The frame plate of a small two-wheel balancing robot for schools carries everything else, and pupils should see through it; 3,000 are needed a year. From its centre, with x along the axle and y to the rear, M3 screws pass at (±66, ±29) for the upper tier, (±77.5, ±15) and (±53, ±15) for the motor mounts, (±20, 0) for a battery tray 62 x 77 mm hung below, and (25.03, 24.13), (23.76, -24.13), (-27.04, 19.05) and (-27.04, -8.89) for the controller, while an upright plate's tab, 10 x 3 mm, enters at (0, -35.5). Cables with plugs 13.9 x 4.4 mm and 9 mm round come up around (-52.5, -28) and (52.5, 28), the motor mounts are flat only as far out as x = ±86, and each tyre pushes up with 7 N at x = ±114.

Everything here is a flat pattern of holes, and it has to be clear, so I laser-cut it from cast acrylic with no tooling. The outline is 170 x 78 mm: it ends at x = ±85, just before the motor mounts start to bend away, and it covers the 77 mm tray.

The tyres put at most 7 x 114 = 800 N mm into the middle. With the tab slot taken out, 74.6 mm of width is left, and at 4 mm thick that means 4 MPa. A 3 mm sheet would bend 2.4 times as far and tilt the wheels.

The two cable windows are 18 x 10 mm, so either plug goes through, and their corners have a 1 mm radius because acrylic cracks from sharp ones. Screw holes are 3.4 mm. The tab's slot has 0.4 mm of play in length and in width; it leaves only 1.8 mm of acrylic at the front edge, which makes it the plate's weak spot. Acrylic could crack from square corners here too, so they have a 0.5 mm radius. The square tab still goes in: such a radius needs a gap of 0.15 mm at each corner, and the play gives 0.2 mm a side.

The model, in FreeCAD:

```python
"""Lower deck."""

import FreeCAD as App
import Part
from FreeCAD import Vector

MOTOR_X = 87.5
FOOT_HOLES = (10, 34.5)
FOOT_HOLE_PITCH = 30
DECK_T, LOWER_L, LOWER_W, LOWER_CORNER = 4, 170, 78, 6
WINDOW_L, WINDOW_W, WINDOW_X, WINDOW_Y, WINDOW_CORNER = 18, 10, 52.5, 28, 1
TALL_X = 66
TALL_Y = 29
PLATE_T = 3
PLATE_Y = -37
TAB_W = 10
TAB_PLAY = 0.4
TAB_CORNER = 0.5  # the square tab clears it by its play
M3_CLEAR = 3.4
CELL_PITCH = 20
UNO_X = 39
UNO_W = 53.34
UNO_HOLES = [(13.97, 2.54), (15.24, 50.8), (66.04, 7.62), (66.04, 35.56)]


def row(ways, pitch):
    return [(k - (ways - 1) / 2) * pitch for k in range(ways)]


def on_uno(x, y):
    """The controller lies with its USB and power end to the right."""
    return UNO_X - x, UNO_W / 2 - y


def rounded_block(length, width, corner, x=0, y=0):
    """A block as thick as the deck, centred on x, y, with its upright edges rounded."""
    block = Part.makeBox(length, width, DECK_T, Vector(x - length / 2, y - width / 2, 0))
    upright = [e for e in block.Edges if e.BoundBox.ZLength > DECK_T / 2]
    return block.makeFillet(corner, upright)


TALL_PLACES = [(x, y) for x in (-TALL_X, TALL_X) for y in (-TALL_Y, TALL_Y)]
SHORT_PLACES = [on_uno(*p) for p in UNO_HOLES]
BOLT_PLACES = [(s * (MOTOR_X - x), y) for s in (-1, 1) for x in FOOT_HOLES for y in row(2, FOOT_HOLE_PITCH)]
HOLDER_PLACES = [(-CELL_PITCH, 0), (CELL_PITCH, 0)]
WINDOW_PLACES = [(-WINDOW_X, -WINDOW_Y), (WINDOW_X, WINDOW_Y)]

deck = rounded_block(LOWER_L, LOWER_W, LOWER_CORNER)
cuts = [rounded_block(WINDOW_L, WINDOW_W, WINDOW_CORNER, x, y) for x, y in WINDOW_PLACES]
cuts.append(rounded_block(TAB_W + TAB_PLAY, PLATE_T + TAB_PLAY, TAB_CORNER, 0, PLATE_Y + PLATE_T / 2))
for x, y in TALL_PLACES + SHORT_PLACES + BOLT_PLACES + HOLDER_PLACES:
    cuts.append(Part.makeCylinder(M3_CLEAR / 2, DECK_T, Vector(x, y, 0)))

result = deck.cut(cuts)
Part.show(result)
```
